Design the upper housing of a car's steering servo. It covers the gears, carries the mounting flanges and stops the output shaft. Datum: centre of the lower rim, z up, millimetres.

- Mounting: 4.4 holes on 48 × 10 for grommets, flange underside at z 5.3; the body passes a 41 × 20.5 opening.
- Output axis at x 10: wheel 17.1 across up to z 8.3. A tab 3 wide, radius 7.2, z 8.3 to 10.3, points to +x at neutral and must be stopped at ±95° under 1.35 N·m.
- Bearing, 10 across, z 10.6 to 13.6, held by its outer ring: up to 290 N. Above it, a 6 × 1 O-ring on the 6 mm shaft. The horn needs everything clear above z 15.5.
- Bushes, 3.6 across, at x −0.75 and −9.75, z 10.45 to 12.15, on 2 mm pins that end at z 12.1 and 11.85. The gears at x −0.75 are up to 14.8 across and reach z 10.4; those at x −9.75 are 14.8 across up to z 3.55, 9.2 up to z 6.9 and 5 up to z 10.4.
- A locating lip, 37.4 × 17.4 with its corners cut off at 45° by 5.3 and rounded, 2 high, enters from below with a 0.7 seal ring round it.
- Four 2 mm thread-forming screws at (±17.8, ±7.8) reach z 7.2.
- Dust, wet grass. 20,000 a year.

At this volume I mould it in PBT-GF30. The seats for bearing, bushes and O-ring get 0.1 mm of stock and are finished in one set-up, because they need closer limits than moulding gives.

The bearing has a full round seat, 0.02 mm tight, with 1.2 mm of wall where it hangs below the roof. The O-ring lies above it in a gland of 7.78 mm under the boss's lip, and the bearing shuts the gland.

Two lugs meet the tab face to face. They overlap its face by 1.9 mm in radius and 1.7 mm in height, so stall presses with 222 N / 3.3 mm², about 67 MPa. Each runs back into a side wall, which takes the blow.

The wall is relieved to a radius of about 8.8 mm round the wheel, which itself has 8.55 mm. Flanges are 2.3 mm thick, with a rib on top and 1.3 mm blends at the root. The parting line lies just under their upper face, and the walls are drafted away from it.

The part in build123d (millimetres):

```python
"""Top case."""

import math
from collections import namedtuple
from build123d import *

LENGTH, WIDTH, HEIGHT = 40, 20, 36.6
CORNER_R = 1
WALL = 1.25
DRAFT = 0.5
ROOF_DRAFT = 3
CORE_DRAFT, INSIDE_R = 0.75, 0.4
SEAM_CHAMFER = 0.2
COVER_H, MIDDLE_H = 2.3, 21.7
SCREW_X, SCREW_Y = 17.8, 7.8
SCREW_PITCH = 0.6
SCREW_WAIST = 2.1
SCREW_PILOT = 1.75
SCREW_PILOT_DEPTH = 8.5
ROOM_CUT, ROOM_R = 5.3, 2
LIP_PLAY = 0.05
CORD, SEAM_GAP, SEAM_GLAND = 0.7, 0.5, 0.95  # squeezed by 0.2 in a gland that it fills to 81%
LEAD_IN = 0.3
BACKLASH = 0.012
MOTOR_BACKLASH = 0.03
TOPPING = 0.05
Gear = namedtuple("Gear", "module teeth shift thinned topped", defaults=(BACKLASH, 0))
MOTOR_PINION, FIRST_WHEEL = Gear(0.3, 12, 0.4, MOTOR_BACKLASH), Gear(0.3, 48, -0.4, MOTOR_BACKLASH)
THIRD_PINION, OUTPUT_WHEEL = Gear(0.5, 10, 0.4, topped=TOPPING), Gear(0.5, 33, -0.4)
OUTPUT_X = 10
CENTRE_X = OUTPUT_X - OUTPUT_WHEEL.module * (OUTPUT_WHEEL.teeth + THIRD_PINION.teeth) / 2
MOTOR_X = CENTRE_X - FIRST_WHEEL.module * (FIRST_WHEEL.teeth + MOTOR_PINION.teeth) / 2
BORE = 2.03
CENTRE_PIN_L = 13.5
PIN_ROOM = 0.3
PRESS, END_PLAY, GEAR_PLAY, EDGE = 0.02, 0.1, 0.05, 0.1
FIRST_HUB_L = 1.2
FIRST_PINION_L = 2.3
THIRD_FACE = 1.8
THIRD_PINION_L = 4.8
BUSH_D, DECK_BUSH_L, ROOF_BUSH_L, BUSH_PROUD, BUSH_MOUTH, BUSH_BOSS_D = 3.6, 1.6, 1.7, 0.2, 0.15, 5.8
BEARING_D = 10
BEARING_W = 3
RELIEF_D = 8.6
OUTPUT_FLOAT = 0.1
ROOF_SEAT_D = BEARING_D - PRESS
BUSH_SEAT_D = BUSH_D - PRESS
HUB_L = 2
OUTPUT_FACE = 4.4
COLLAR_TOP = 8.6
STOP_W = 3
TRAVEL, OVERTRAVEL = 90, 5  # the controller's limit, and from there to the lugs: full speed is braked in 4.5 deg
STOP_ANGLE = TRAVEL + OVERTRAVEL
GLAND_D = 7.78
GLAND_H = 1.2
SHAFT_HOLE_D = 6.2
FIRST_Z = BUSH_PROUD + GEAR_PLAY
THIRD_Z = FIRST_Z + FIRST_HUB_L + FIRST_PINION_L + GEAR_PLAY
TRAIN_TOP = THIRD_Z + THIRD_PINION_L + THIRD_FACE
DECK_BUSH_Z = BUSH_PROUD - DECK_BUSH_L
ROOF_BUSH_Z = TRAIN_TOP + GEAR_PLAY
ROOF_BUSH_TOP = ROOF_BUSH_Z + ROOF_BUSH_L
OUTPUT_Z = 1.9
OUTPUT_TOP = OUTPUT_Z + HUB_L + OUTPUT_FACE
UPPER_BEARING_Z = OUTPUT_Z + COLLAR_TOP + OUTPUT_FLOAT
UPPER_BEARING_TOP = UPPER_BEARING_Z + BEARING_W
ROOF = HEIGHT - COVER_H - MIDDLE_H
SHOULDER, LONG_SLOPE_X, SHORT_SLOPE_X, ROOF_BLEND, ROOF_EDGE_R = 10.1, -3.2, 15.9, 3, 0.6
PANEL_TOP, PANEL_FOOT, PANEL_END_X, PANEL_R, PANEL_SLANT = 13, 10, -14.1, 7.3, 30
PANEL_CORNER_R = 2
BOSS_FOOT_D, BOSS_RIM_D, BOSS_RIM, BOSS_STEP_D, BOSS_TOP_D, BOSS_TOP = 13.9, 10.9, 14.9, 9.6, 9, 15.2
PIN_PAD_D, PIN_PAD_H = 2.8, 0.4
PANEL_NOTCH_W = 1.1
PANEL_NOTCH_Y = 4.5
FLANGE_SPAN, FLANGE_Z, FLANGE_T, FLANGE_CORNER_R, FLANGE_ROOT_R = 54.5, 5.3, 2.3, 0.8, 1.3
FLANGE_W = 17.6
WAIST = 7.3  # the parting line, just under the flanges' upper face
MOUNT_X, MOUNT_Y, MOUNT_D, MOUNT_SLOT = 48, 10, 4.4, 2.6  # standard servo bay, 48 x 10
RIB_SPAN, RIB_H, RIB_SLANT, RIB_END_R = 49.8, 1, 8, 0.3
RIB_W = 1.5
ROOF_WALL, SEAT_RING_D = 1.2, 12.4
WHEEL_ROOM_R = 8.9
LUG_FROM, LUG_W, LUG_CLEAR, LUG_CORE_D, LUG_CORE_AT = 5.1, 2, 0.3, 1.8, (8.1, 4)
SCREW_PLACES = [(i * SCREW_X, j * SCREW_Y) for i in (-1, 1) for j in (-1, 1)]
UP = (Align.CENTER, Align.CENTER, Align.MIN)


def level(z):
    return Plane.XY.offset(z)


def tan(degrees):
    return math.tan(math.radians(degrees))


def room_outline(z, grow=0):
    """The inside of the case at its seams: the corners are cut off for the screws."""
    with BuildSketch(level(z)) as outline:
        Rectangle(LENGTH - 2 * (WALL - grow), WIDTH - 2 * (WALL - grow))
        chamfer(outline.vertices(), ROOM_CUT + grow * (2 - math.sqrt(2)))
        fillet(outline.vertices(), ROOM_R + grow)
    return outline.sketch


def roof_outline(drop=0):
    """The top case from the side: a long slope over the motor and a short one over the lead."""
    end = LENGTH / 2 + 1
    long_fall = (ROOF - SHOULDER) / (LENGTH / 2 + LONG_SLOPE_X)
    short_fall = (ROOF - SHOULDER) / (LENGTH / 2 - SHORT_SLOPE_X)
    with BuildSketch(Plane.XZ) as outline:
        Polygon((-end, -1), (end, -1), (end, SHOULDER - short_fall - drop), (SHORT_SLOPE_X, ROOF - drop),
                (LONG_SLOPE_X, ROOF - drop), (-end, SHOULDER - long_fall - drop), align=None)
        fillet(outline.vertices().group_by(Axis.Y)[-1], ROOF_BLEND)
    return outline.sketch


def panel_outline(z, inset=0):
    """The raised panel over the gears, round about the output."""
    grow = (PANEL_TOP - z) * tan(PANEL_SLANT) - inset
    half, end = PANEL_R + grow, PANEL_END_X - grow
    with BuildSketch(level(z)) as outline:
        with BuildLine():
            Polyline((OUTPUT_X, half), (end, half), (end, -half), (OUTPUT_X, -half))
            ThreePointArc((OUTPUT_X, -half), (OUTPUT_X + half, 0), (OUTPUT_X, half))
        make_face()
        fillet(outline.vertices().group_by(Axis.X)[0], PANEL_CORNER_R + grow)
    return outline.sketch


def roof_rim(body):
    """The edges where roof and walls meet."""
    high = [e for e in body.edges() if e.bounding_box().min.Z > WAIST + 1]
    return [e for e in high if abs(e.center().Y) > 1 or abs(e.center().X) > LENGTH / 2 - 2 * WALL]


def gear_room():
    # The hollow of the top case
    foot = PANEL_FOOT - 1
    with BuildPart() as room:
        extrude(room_outline(0), PANEL_TOP, taper=DRAFT)
        extrude(roof_outline(ROOF_WALL), WIDTH, both=True, mode=Mode.INTERSECT)
        fillet(roof_rim(room), INSIDE_R)
        extrude(panel_outline(foot, ROOF_WALL / math.cos(math.radians(PANEL_SLANT))), PANEL_TOP - ROOF_WALL - foot, taper=PANEL_SLANT)
        with Locations((OUTPUT_X, 0)):
            Cone(WHEEL_ROOM_R, WHEEL_ROOM_R - OUTPUT_TOP * tan(DRAFT), OUTPUT_TOP + LUG_CLEAR, align=UP)
    return room.part


def lug_outline(z):
    """Two lugs that meet the stop tab face to face; each runs back at 45 deg into the side wall, and is cored."""
    face, back, far = STOP_W / 2, STOP_W / 2 + LUG_W, WIDTH / 2
    with BuildSketch(level(z)) as outline:
        with Locations(Location((OUTPUT_X, 0), STOP_ANGLE)):
            Polygon((LUG_FROM, face), (far + 1, face), (far + 1, back + far + 1 - LUG_FROM), (LUG_FROM, back), align=None)
            with Locations(LUG_CORE_AT):
                Circle(LUG_CORE_D / 2, mode=Mode.SUBTRACT)
        mirror(about=Plane.XZ)
        Rectangle(LENGTH, WIDTH - 1.5 * WALL, mode=Mode.INTERSECT)
    return outline.sketch


stock = 0  # the finished part; 0.1 gives the part as moulded

room, ceiling = gear_room(), PANEL_TOP - ROOF_WALL / 2
with BuildPart() as case:
    # Body, widest at the flanges
    with BuildSketch(level(WAIST)) as waist:
        RectangleRounded(LENGTH, WIDTH, CORNER_R)
    extrude(amount=PANEL_TOP - WAIST, taper=ROOF_DRAFT)
    extrude(waist.sketch, WAIST, dir=(0, 0, -1), taper=DRAFT)
    extrude(roof_outline(), WIDTH, both=True, mode=Mode.INTERSECT)
    fillet(roof_rim(case), ROOF_EDGE_R)
    chamfer(case.edges().group_by(Axis.Z)[0], SEAM_CHAMFER)

    # Mounting flanges with their blends, ribs and slotted holes
    with BuildSketch(level(FLANGE_Z)):
        RectangleRounded(FLANGE_SPAN, FLANGE_W, FLANGE_CORNER_R)
    extrude(amount=FLANGE_T)
    fillet([e for e in case.edges().filter_by(Axis.Y) if abs(e.length - FLANGE_W) < 1e-3 and abs(e.center().X) < LENGTH / 2 + 0.1], FLANGE_ROOT_R)
    with BuildSketch(level(FLANGE_Z + FLANGE_T)):
        Rectangle(RIB_SPAN, RIB_W)
    extrude(amount=RIB_H, taper=RIB_SLANT)
    fillet([e for e in case.edges().filter_by(Axis.Y) if e.length < RIB_W - EDGE and abs(e.center().X) > MOUNT_X / 2], RIB_END_R)
    with BuildSketch(level(FLANGE_Z)):
        with GridLocations(MOUNT_X, MOUNT_Y, 2, 2):
            Circle(MOUNT_D / 2)
        with GridLocations(FLANGE_SPAN, MOUNT_Y, 2, 2):
            Rectangle(FLANGE_SPAN - MOUNT_X, MOUNT_SLOT)
    extrude(amount=FLANGE_T, mode=Mode.SUBTRACT)

    # Raised panel, notched on both sides of the pad over the centre pin, and the bearing boss
    extrude(panel_outline(PANEL_FOOT), PANEL_TOP - PANEL_FOOT, taper=PANEL_SLANT)
    with BuildSketch(level(ROOF)):
        with Locations((CENTRE_X, 0)), GridLocations(0, WIDTH / 2 + PANEL_NOTCH_Y, 1, 2):
            Rectangle(PANEL_NOTCH_W, WIDTH / 2 - PANEL_NOTCH_Y)
    extrude(amount=PIN_PAD_H + EDGE, taper=-45, mode=Mode.SUBTRACT)
    with Locations((OUTPUT_X, 0, PANEL_TOP)):
        Cone(BOSS_FOOT_D / 2, BOSS_RIM_D / 2, BOSS_RIM - PANEL_TOP, align=UP)
    with Locations((OUTPUT_X, 0, BOSS_RIM)):
        Cone(BOSS_STEP_D / 2, BOSS_TOP_D / 2, BOSS_TOP - BOSS_RIM, align=UP)
    with Locations((CENTRE_X, 0, PANEL_TOP)):
        Cylinder(PIN_PAD_D / 2, PIN_PAD_H, align=UP)

    # Gear room, and the rebate that squeezes the seam ring against the deck's lip, with its lead-in
    add(room, mode=Mode.SUBTRACT)
    extrude(room_outline(0, SEAM_GAP - LIP_PLAY), SEAM_GLAND, mode=Mode.SUBTRACT)
    loft([room_outline(0, CORD - LIP_PLAY), room_outline(CORD - SEAM_GAP, SEAM_GAP - LIP_PLAY)], mode=Mode.SUBTRACT)

    # End stops
    lug_top = ROOF - ROOF_WALL / 3
    extrude(lug_outline(lug_top), lug_top - OUTPUT_TOP - LUG_CLEAR, dir=(0, 0, -1), taper=DRAFT)

    # Bearing seat
    seat_r, gland_r = ROOF_SEAT_D / 2, GLAND_D / 2
    with Locations((OUTPUT_X, 0, UPPER_BEARING_Z)):
        Cylinder(SEAT_RING_D / 2, ceiling - UPPER_BEARING_Z, align=UP)
        Cylinder(seat_r - stock, BEARING_W, align=UP, mode=Mode.SUBTRACT)
        Cone(seat_r + LEAD_IN, seat_r - stock, LEAD_IN + stock, align=UP, mode=Mode.SUBTRACT)

    # Relief over the inner ring, and the gland: the bearing shuts the shaft ring in under the lip
    with Locations((OUTPUT_X, 0, UPPER_BEARING_TOP)):
        Cylinder(RELIEF_D / 2, END_PLAY, align=UP, mode=Mode.SUBTRACT)
        Cylinder(gland_r - stock, GLAND_H, align=UP, mode=Mode.SUBTRACT)
        Cylinder(SHAFT_HOLE_D / 2, BOSS_TOP, align=UP, mode=Mode.SUBTRACT)
        with Locations((0, 0, END_PLAY)):
            Cone(gland_r + LEAD_IN / 2, gland_r - stock, LEAD_IN / 2 + stock, align=UP, mode=Mode.SUBTRACT)

    # Seats for the pin bushes; the centre pin has its end room under the pad
    seat_r = BUSH_SEAT_D / 2
    with Locations((CENTRE_X, 0, UPPER_BEARING_Z), (MOTOR_X, 0, UPPER_BEARING_Z)):
        Cylinder(BUSH_BOSS_D / 2, ceiling - UPPER_BEARING_Z, align=UP)
        Cylinder(seat_r - stock, ROOF_BUSH_TOP - UPPER_BEARING_Z, align=UP, mode=Mode.SUBTRACT)
        Cone(seat_r + BUSH_MOUTH, seat_r - stock, BUSH_MOUTH + stock, align=UP, mode=Mode.SUBTRACT)
    with Locations((CENTRE_X, 0, ROOF_BUSH_TOP)):
        Cylinder(BORE / 2 + EDGE, DECK_BUSH_Z + CENTRE_PIN_L + PIN_ROOM - ROOF_BUSH_TOP, align=UP, mode=Mode.SUBTRACT)

    # Pilot holes for the case screws
    with Locations(*SCREW_PLACES):
        Cone(SCREW_PILOT / 2, SCREW_PILOT / 2 - SCREW_PILOT_DEPTH * tan(CORE_DRAFT), SCREW_PILOT_DEPTH, align=UP, mode=Mode.SUBTRACT)
        Cone(SCREW_WAIST / 2, SCREW_PILOT / 2 - EDGE, SCREW_PITCH, align=UP, mode=Mode.SUBTRACT)

result = case.part
```
